Inside a robot's wrist the main harness ends at two plug pairs, from which two short leads go on to the wrist's motors. This part holds plugs and cables in place.

Positions are in mm from a gearbox's axis; x points to the tool and y lies across.

- Fixing: two bosses on the gearbox with M6 threads at (10, 0) and (35, 0)
- Plug pairs, each about 36 wide and 45 long, lie along x with their centres at (-26, 26) and (-26, -26).
- The leads leave toward the tool and are tied down at (20, 26) and (20, -26).
- The harness arrives from behind and is tied down at (-112, 14).
- A motor that gets hot begins at x = -90. Its side lies 8 mm below the bosses, and neither plugs nor cables may touch it.
- Load: about 10 N at each tie when the arm jolts
- Closed, greasy room. 800 a year.

Everything to be held lies in one plane above the bosses, so a flat plate is enough, laser-cut from 3 mm DC01.

Its middle, 52 x 90 mm, lies under both plug pairs. From there tongues run to each tie point: two of 16 mm width toward the tool for the leads, and one of 16 mm to the rear for the harness. A cable tie simply goes round a tongue, so no slots or clips are needed. A fourth tongue, 18 mm wide between the two front ones, takes the M6 screws. The gaps beside it are 9 mm, wide enough to thread a tie.

The rear tongue passes over the motor with 8 mm of air and keeps the harness off it. With 10 N at its tie, 60 mm from the middle plate, it bends to only 25 MPa. The same pull loads the screw tongue most: at the first hole, 122 mm from the tie, 11.4 mm of width is left, and the stress is 71 MPa. That is about half of the 140 MPa at which DC01 may begin to yield, so the plate holds. The plate is tumbled, because leads lie on its edges, and painted.

The part in build123d (millimetres):

```python
"""Plug plate. Carries the two plug pairs at which the wrist parts from the harness, and keeps them off the hot motor; each lead is tied to a tongue."""

from typing import NamedTuple
from build123d import *

Z = Vector(0, 0, 1)
CUT = Mode.SUBTRACT


def point(place, *at):
    return (place * Pos(Vector(*at))).position


def way(place, *along):
    return point(place, *along) - place.position


class Screws(NamedTuple):
    """A set of socket cap screws: where they cross the joint face, the side of their heads, and what they clamp."""
    points: list
    out: Vector
    m: int
    length: int
    grip: float

    @property
    def heads(self):
        return [Vector(p) + self.out * self.grip for p in self.points]

    def at(self, place):
        return self._replace(points=[point(place, p) for p in self.points], out=way(place, self.out))


CLEARANCE = {4: 4.5, 5: 5.5, 6: 6.6, 8: 9, 10: 11, 12: 13.5, 16: 17.5}
SHEET = 3
PLUG_PLATE = [(-128, 6, 3), (-128, 22, 3), (-52, 22, 3), (-52, 45, 5), (0, 45, 5), (0, 34, 3), (34, 34, 3), (34, 18, 3), (4, 18, 3), (4, 9, 3), (45, 9, 3)]
STRAP_SCREWS = Screws([(-25, 0, 0), (0, 0, 0)], Z, 6, 12, SHEET)
PLUG_PLATE_SCREWS = STRAP_SCREWS.at(Pos(35, 0))


def outline(corners):
    """A sketch through corners (u, v) or, where they are rounded, (u, v, radius)."""
    with BuildSketch() as sketch:
        Polygon(*[c[:2] for c in corners], align=None)
        for u, v, *radius in corners:
            if radius:
                fillet(sketch.vertices().sort_by_distance((u, v, 0))[0], radius[0])
    return sketch.sketch


def mirrored(corners):
    return [(u, -v, *radius) for u, v, *radius in corners]


def flat_holes(screws):
    with Locations(*[tuple(Vector(p))[:2] for p in screws.points]):
        Circle(CLEARANCE[screws.m] / 2, mode=CUT)


def plug_plate_blank():
    with BuildSketch() as sketch:
        add(outline([*PLUG_PLATE, *mirrored(PLUG_PLATE[3:])[::-1], (PLUG_PLATE[2][0], *PLUG_PLATE[0][1:])][::-1]))
        flat_holes(PLUG_PLATE_SCREWS)
    return sketch.sketch


with BuildPart() as part:
    extrude(plug_plate_blank(), SHEET)

result = part.part
```
